A microplate lies with 0.7 mm of play in its carrier. This lever, under the carrier, pushes one corner so that the plate meets the opposite stops.

Datum: pivot axis, carrier underside; x right, y front, z up.

- Carrier: 13 mm thick, pivot hole 6 mm. Pocket 4.4 mm deep, x -100 to 12, y -8 to 12.3. A second runs back from it, x -16 to -2.5, open at the carrier's rear edge, y -30. Deck at z -5.
- Plate corner at x -92.7, y 6.2, rounded to a radius of 3.2 mm, foot z 7, reached through a 12 mm hole; push it right and forwards with 1 to 2 N. Plates come from above.
- Spring: 4 mm outside, 3.3 mm bore, at x -42, z 2.2, in a recess back to y -13, pressing forwards on y -1 with about 2.2 N.
- Deck pin: 4.5 mm high, 6 mm thick up to 1.2 mm above the deck, then tapering to 1.8 mm at its top; at x -7, y -40 at the loading place. The carrier arrives there moving forwards, or is set down from above. It must draw the lever off the plate.
- Swing 2.3 degrees; no grease.
- 1,000 a year.

One moulded acetal piece combines pivot, spring seat, nose and cam, and slides dry on aluminium and steel.

The body is a flat bar 3 mm thick and 9.5 mm wide. The spring acts 42 mm from the pivot. The nose face is turned 35 degrees, so its push passes the pivot at about 58 mm: 2.2 x 42 / 58 = 1.6 N, which drives the plate both right and forwards. Its top slopes, and a plate coming down pushes it aside.

A 2.2 mm square spigot, 9 mm long, keeps the spring in place. The pivot boss is 5.7 mm at its end and stands 0.1 mm above the carrier. A screw and washer then tighten on the boss, and the lever stays free.

A tail runs back to the deck pin. Its cam reaches down to 0.5 mm above the deck and has a slanted lead-in for the arriving pin. At the loading place it turns the lever 1.1 degrees off the plate, 1.8 mm at the nose. A small skid 0.3 mm above the deck keeps the long end from sagging.

CAD program (FreeCAD, mm):

```python
"""Centring lever. The deck's pin pushes its cam 0.8 aside (1.6 if the nest is empty), as the carrier arrives or is set down, and the nose leaves the plate's corner.
The origin is the plate's middle at the carrier's underside; the pivot axis is at x 50, y -70."""

from math import radians, tan
import FreeCAD as App
import Part
from FreeCAD import Vector

Y = Vector(0, 1, 0)
Z = Vector(0, 0, 1)
PILOT = 2.3
DECK_Z = 76
DRAFT = 0.6
ARM_X = 200
BAR_Z = 85
BAR_D = 8
CARRIER = Vector(ARM_X, 294, BAR_Z - BAR_D / 2)
CARRIER_H = 13
LEVER = (50, -70)
LEVER_Z = (1.1, 4.1)
LEVER_Y = (-71, -61.5)
LEVER_END = -47
NOSE = (-43.4, -65.2)
NOSE_ANGLE = 35
PIN = (43, -110)
SPRING_AT = Vector(8, LEVER_Y[0], LEVER_Z[0] + 1.1)
PIN_D = 6
GLIDE_H = CARRIER.z - DECK_Z


def polygon(points, z):
    points = [Vector(px, py, z) for px, py in points]
    return Part.makePolygon(points + points[:1])


def rounded(width, length, r, z):
    cx, cy = width / 2 - r, length / 2 - r
    centres = [(cx, cy), (-cx, cy), (-cx, -cy), (cx, -cy)]
    arcs = [Part.makeCircle(r, Vector(px, py, z), Z, 90 * i, 90 * i + 90) for i, (px, py) in enumerate(centres)]
    edges = []
    for arc, following in zip(arcs, arcs[1:] + arcs[:1]):
        edges += [arc, Part.makeLine(arc.Vertexes[-1].Point, following.Vertexes[0].Point)]
    return Part.Wire(edges)


def prism(width, length, zs, r):
    """A block with round corners that narrows from the first z to the second."""
    inset = abs(zs[1] - zs[0]) * tan(radians(DRAFT))
    base = rounded(width, length, r, zs[0])
    end = rounded(width - 2 * inset, length - 2 * inset, r - inset, zs[1])
    return Part.makeLoft([base, end], True, True)


def boss(x, y, zs, d):
    height = abs(zs[1] - zs[0])
    return Part.makeCone(d / 2 + height * tan(radians(DRAFT)), d / 2, height, Vector(x, y, zs[0]), Z * (zs[1] - zs[0]))


(z0, z1), (y0, y1), (x, y) = LEVER_Z, LEVER_Y, (PIN[0] + PIN_D / 2 - 0.05, PIN[1])

nose = prism(3, 5, (z1, CARRIER_H), 0.5)
lead_in = Part.makeBox(20, 20, 20, Vector(-10, -10, 0))  # lead-in for the plate
lead_in.Placement = App.Placement(Vector(-0.2, 0, CARRIER_H), App.Rotation(Y, 65))
nose = nose.cut(lead_in)
nose.rotate(Vector(0, 0, 0), Z, NOSE_ANGLE)
nose.translate(Vector(*NOSE, 0))

plan = polygon([(LEVER_END, y1), (LEVER_END, y0), (37, y0), (37, y - 4), (51, y - 4), (51, y + 8), (46, y + 8), (46, -76), (55, -76), (55, y1)], z0)
lever = Part.Face(plan).extrude(Vector(0, 0, z1 - z0))
lever = lever.makeFillet(2, [e for e in lever.Edges if e.BoundBox.ZLength > 1])

cam_h = z0 - (0.5 - GLIDE_H)
cam_plan = polygon([(x, y + 1.5), (x, y - 3), (x + 3.5, y - 3), (x + 3.5, y + 7), (x + 2.3, y + 7)], z0)
cam_end = cam_plan.makeOffset2D(-cam_h * tan(radians(DRAFT)), 2)
cam_end.translate(Vector(0, 0, -cam_h))
cam = Part.makeLoft([cam_plan, cam_end], True, True)

skid = boss(-30, sum(LEVER_Y) / 2, (z0, 0.3 - GLIDE_H), 3.5)
spigot = Part.makeBox(2.2, 9, 2.2, SPRING_AT - Vector(1.1, 9, 1.1))  # spigot in the spring
pivot = boss(*LEVER, (z1, CARRIER_H + 0.1), 5.7)

lever = lever.multiFuse([cam, skid, spigot, nose, pivot]).removeSplitter()
lever = lever.cut(Part.makeCylinder(PILOT / 2, 11, Vector(*LEVER, CARRIER_H + 1), -Z))

result = lever
Part.show(result)
```
